- Scrapes carbon from cold pipe bowls, 16 to 23 mm across and up to 45 mm deep; folds into a pocket handle.
- Datum: pivot axis, blade towards -x. The pivot is 2.9 mm across, in a slot 1.68 mm wide. The handle hides the first 7 mm.
- Open: a spring arm lies on the -y side, its face 2.7 mm from the pivot and turned +12.7 degrees. It presses with about 80 N and can yield 0.5 mm more. Its end, 2 mm deep, stands 2.4 mm towards the tip and is the open stop.
- Shut: the arm has turned a further +169.3 degrees about the pivot. A rounded hump then stands at (-24.2, 0.7), a floor at y = 3.1 from x = -28 outward, and a step that slopes from x = -60 at the floor to x = -61.7 at y = 1.3.
- Near the tip the shut handle's edge is at y = 1.1; fingers must find a hold outside it.
- Load: 50 N at mid-edge, towards the stop.
- Tar and moisture; 20,000 a year.

Scraping wants a hard edge that survives tar, so this is stainless 420 at 52 HRC, blanked from strip and ground to 1.65 mm. That leaves 0.03 mm of play in the slot.

- The blade reaches 60 mm from the pivot, about 53 mm of it clear of the handle, and is at most 7.1 mm wide.
- The tang has a flat for open and one for shut, with 0.8 mm rounded cam corners and a crown between. The open flat falls away, so the arm bears on the corner behind the pivot and holds the shoulder on its stop.
- A scallop lands on the hump and keeps the edge, at y = 2.6, about 0.5 mm off the floor.
- The end stands out of the shut handle like a fin, to be pinched.
- A 1 mm ball cutter mills 28 flutes along the edge and five across the tip while the steel is soft. At 1.1 mm pitch they leave narrow points. A 30-degree bevel is ground beneath after hardening.
- The pivot hole is reamed to 3 mm.

The model, in CadQuery:

```python
"""Reamer."""

from math import atan2, degrees, radians, sin, tan
import cadquery as cq


def turned(angle):
    return cq.Location((0, 0, 0), (0, 0, 1), angle)


def moved(corners, place):
    """Corners carried into another frame."""
    return [(*(place * cq.Location((x, y, 0))).toTuple()[0][:2], r) for x, y, r in corners]


TOOL_T = 1.65  # tools and spring arms, as ground
TANG_HOLE = 3
EYE = (18, 6)
REAR_PIN = (64.2, 1.3)
SPRING_ANGLE = degrees(atan2(REAR_PIN[1] - EYE[1], REAR_PIN[0] - EYE[0]))  # the spring lies along two pins through the handle, placed here from the handle's nose, not from the pivot
FLAT = 2.7  # pivot to either flat
CAM = 1.9  # pivot to either cam corner, along its flat
CAM_R = 0.8
CROWN, CROWN_R = 3, 5  # the tang's end, between the cams
SHOULDER = 2.4  # pivot to the open stop
FALL = 0.2  # the open flat falls away, so that the arm bears on the cam and holds the tool on its stop
STOP_R = 0.4


def tang(open_angle, swing, heel):
    """Heel, shoulder, open cam, crown and shut cam of a tool whose spring arm lies on its -y side."""
    opened = [(-SHOULDER, -heel, STOP_R), (-SHOULDER, FALL - FLAT, STOP_R), (CAM, -FLAT, CAM_R)]
    stages = [(opened, 0), ([(0, -CROWN, CROWN_R)], swing / 2), ([(-CAM, -FLAT, CAM_R)], swing)]
    return [c for corners, turn in stages for c in moved(corners, turned(open_angle + turn))]


REAMER_ANGLE = -18.5
REAMER_SWING = 169.3
REAMER_HEEL = 4.5
EDGE_Y = 2.6
TEETH_END = -28.1
REAMER_BACK = [(-46.8, -4.5, 150), (-15.8, -4.5, 100), (-6.3, -4.2, 5)]
REAMER_RELIEF = [(-1.2, 2.5, 2), (-3.6, 1.3, 3)]  # shut, the arm presses on the cam only
SCALLOP = [(-13, 1.9, 5), (-18.8, -0.2, 8), (-24.8, 0.7, 8), (TEETH_END, EDGE_Y, 0.8)]  # shut, it lands on the spring's root
REAMER_END = [(-58.9, EDGE_Y, 1), (-60.3, -0.9, 7), (-59.3, -4, 0.8)]
REAMER = [*REAMER_BACK, *tang(SPRING_ANGLE - REAMER_ANGLE, REAMER_SWING, REAMER_HEEL), *REAMER_RELIEF, *SCALLOP, *REAMER_END]
FLUTE_D = 1
FLUTE_L = 1.5
FLUTE_RAMP = 20
FLUTE_PITCH = 1.1
EDGE_FLUTES, FIRST_EDGE_FLUTE = 28, (-58, EDGE_Y - FLUTE_L)
TIP_FLUTES, FIRST_TIP_FLUTE = 5, (-58.5, -3)
FLUTES = [
    cq.Location((FIRST_EDGE_FLUTE[0] + i * FLUTE_PITCH, FIRST_EDGE_FLUTE[1], TOOL_T / 2)) * turned(90)
    for i in range(EDGE_FLUTES)
]
FLUTES += [
    cq.Location((FIRST_TIP_FLUTE[0], FIRST_TIP_FLUTE[1] + i * FLUTE_PITCH, TOOL_T / 2)) * turned(180)
    for i in range(TIP_FLUTES)
]
BEVEL_H = 0.8  # ground under the teeth
BEVEL_ANGLE = 30
BEVEL_X = (-62, -22)  # it runs out at the tip and in the scallop


def outline(corners):
    """Closed polyline with each corner (x, y, r) rounded to its own radius."""
    points = [cq.Vector(x, y) for x, y, _ in corners]
    arcs = []
    for i, (_, _, r) in enumerate(corners):
        p = points[i]
        u = (points[i - 1] - p).normalized()
        v = (points[(i + 1) % len(points)] - p).normalized()
        half = u.getAngle(v) / 2
        setback = r / tan(half)
        middle = p + (u + v).normalized() * (r / sin(half) - r)
        arcs.append((p + u * setback, middle, p + v * setback))
    sketch = cq.Workplane("XY").moveTo(arcs[-1][2].x, arcs[-1][2].y)
    for start, middle, end in arcs:
        sketch = sketch.lineTo(start.x, start.y).threePointArc(middle, end)
    return sketch.close()


flute = (
    cq.Workplane("YZ")
    .center(0, FLUTE_D / 2)
    .circle(FLUTE_D / 2)
    .extrude(2 * FLUTE_L, both=True)
    .rotate((0, 0, 0), (0, 1, 0), FLUTE_RAMP)
)

reamer = outline(REAMER).moveTo(0, 0).circle(TANG_HOLE / 2).extrude(TOOL_T / 2, both=True)
for place in FLUTES:
    reamer = reamer.cut(cq.Workplane(obj=flute.val().moved(place)))

run = 1 / tan(radians(BEVEL_ANGLE))
bevel = (
    cq.Workplane("YZ", origin=(BEVEL_X[0], EDGE_Y, BEVEL_H - TOOL_T / 2))
    .polyline([(-run, -1), (run, -1), (run, 1)])
    .close()
    .extrude(BEVEL_X[1] - BEVEL_X[0])
)

result = reamer.cut(bevel)
```
